Where each arm socket of a spraying drone leaves the body, a gap must be closed against pesticide mist and wash water.

- The socket is a straight aluminium box, 88 mm wide and 100 mm high, with 6 mm corners. A half-round groove for a leg tube, 32 mm wide and 16 mm deep, runs along the middle of its underside over its whole length, and leads into the body.
- It passes through an opening of 91 by 106 mm in a thin plastic cover, centred on it. The cover may shift and tremble against the socket. Its face stands furthest out along a line 22 mm below the socket's middle, and leans back above and below that. The face is 113 mm wide at that line and narrows to 92 mm at the opening's upper edge; at both its sides the cover turns back by 45°, round a 12 mm radius.
- The part sits on the socket, just outside the cover. From the part's back to the cover it is 2 mm at that line, 6 mm at the opening's upper edge and 5 mm at its lower edge. The leg tube starts in the groove 15 mm out from the part's back, so the part reaches that far out from its back at most.
- It goes on from the socket's outer end and stays for life.
- Up to 45 °C, in sun. Four an aircraft, 4,800 a year.

The gap is only 1.5 mm at the sides and 3 mm above and below, but it moves, so I cover it with a soft rim instead of filling it. EPDM stands sun and water.

The collar is a rectangular ring with an 88 by 100 mm hole, which fits the socket's four sides and is bonded to them. A plain hole would leave the groove open, 32 mm wide and 16 mm deep, so a half-round tongue of 16 mm radius stands in the middle of the hole's lower edge, over the full 12 mm, and is bonded into the groove. Its rim is 8 mm wide. That laps the cover by 6.5 mm at the sides and 5 mm above and below, enough to stay over the gap when the cover shifts.

From its flat back it is 12 mm long, which leaves 3 mm to the leg tube and gives the adhesive a broad band. The outer edge is rounded by 3 mm in front; the back, toward the cover, is flat inside a lip. With no undercut, it is compression-moulded in a simple tool.

The flat back stands 2 to 6 mm off the cover, and 10 mm at the rim's edge beside the two upper corners, where the cover turns away. Alone it would close nothing, so a soft lip runs along its outer edge, 1.5 mm thick, and follows the cover's face. It reaches back 3.5 mm at the cover's foremost line, 7 to 8 mm in the middle of the bottom and top, and 13 mm beside the upper corners, so that it presses on the cover by about 1.5 mm all round. It leans outward by 5°, so that it bends away from the opening and not into it. Neither the tongue nor the lip makes an undercut.

The cover's two halves go on after the collar, from above and below, past the lip. The fitter folds it outward, where the 2 mm at the foremost line leave room for its 1.5 mm, and it springs back onto the cover. If it is caught inside the opening, he must draw it out with a blunt hook, or the gap stays open.

The model, in CadQuery:

```python
"""Socket collar. X runs across the socket, Y up, and Z outward from the collar's flat back."""

import math

import cadquery as cq

SOCKET_W = 88
SOCKET_H = 100
SOCKET_CORNER = 6
COLLAR_LENGTH = 12
COLLAR_RIM = 8
GROOVE_D = 32  # the leg's groove in the socket's underside
LIP_T = 1.5
LIP_DEPTH = 14  # before it is cut to the cover's face
LIP_LEAN = 1.2  # outward, over that depth
LIP_PRESS = 1.5
COVER_ROWS = [(-60, 5.6, 56.5), (-22, 2, 56.5), (60, 6.2, 45)]  # the cover's face: height, distance behind the collar's back, half width
COVER_CORNER = 12
COVER_TURN = 16  # how far its sides are drawn, turned back by 45 degrees


def socket_outline(out, z=0):
    """The socket's rounded outline, grown by out, at height z."""
    return (
        cq.Workplane("XY", origin=(0, 0, z))
        .rect(SOCKET_W - 2 * SOCKET_CORNER, SOCKET_H - 2 * SOCKET_CORNER)
        .offset2D(SOCKET_CORNER + out)
    )


def lip_body(inset):
    """The solid within the lip's outer face, drawn in by inset."""
    back = socket_outline(COLLAR_RIM - inset).val()
    edge = socket_outline(COLLAR_RIM + LIP_LEAN - inset, -LIP_DEPTH).val()
    return cq.Workplane(obj=cq.Solid.makeLoft([back, edge], True))


collar = socket_outline(COLLAR_RIM).extrude(COLLAR_LENGTH).faces(">Z").edges().fillet(3)
collar = collar.union(lip_body(0)).cut(lip_body(LIP_T))  # the lip

# its edge follows the cover's face, and presses on it
setback = COVER_CORNER * math.tan(math.radians(45 / 2))  # from the corner to the ends of its arc
slant = setback * math.sqrt(0.5)
cover = cq.Workplane("XZ")
for y, gap, half in COVER_ROWS:
    z = -gap - LIP_PRESS
    cover = (
        cover.copyWorkplane(cq.Workplane("XZ", origin=(0, y, 0)))
        .moveTo(-half - COVER_TURN, z - COVER_TURN)
        .lineTo(half + COVER_TURN, z - COVER_TURN)
        .lineTo(half + slant, z - slant)
        .tangentArcPoint((half - setback, z), relative=False)
        .lineTo(-half + setback, z)
        .tangentArcPoint((-half - slant, z - slant), relative=False)
        .close()
    )
collar = collar.cut(cover.loft(ruled=True, combine=False))

# leaves the tongue that fills the groove
tongue = cq.Workplane("XY").center(0, -SOCKET_H / 2).circle(GROOVE_D / 2).extrude(COLLAR_LENGTH)
collar = collar.cut(socket_outline(0).extrude(COLLAR_LENGTH).cut(tongue))

result = collar
```
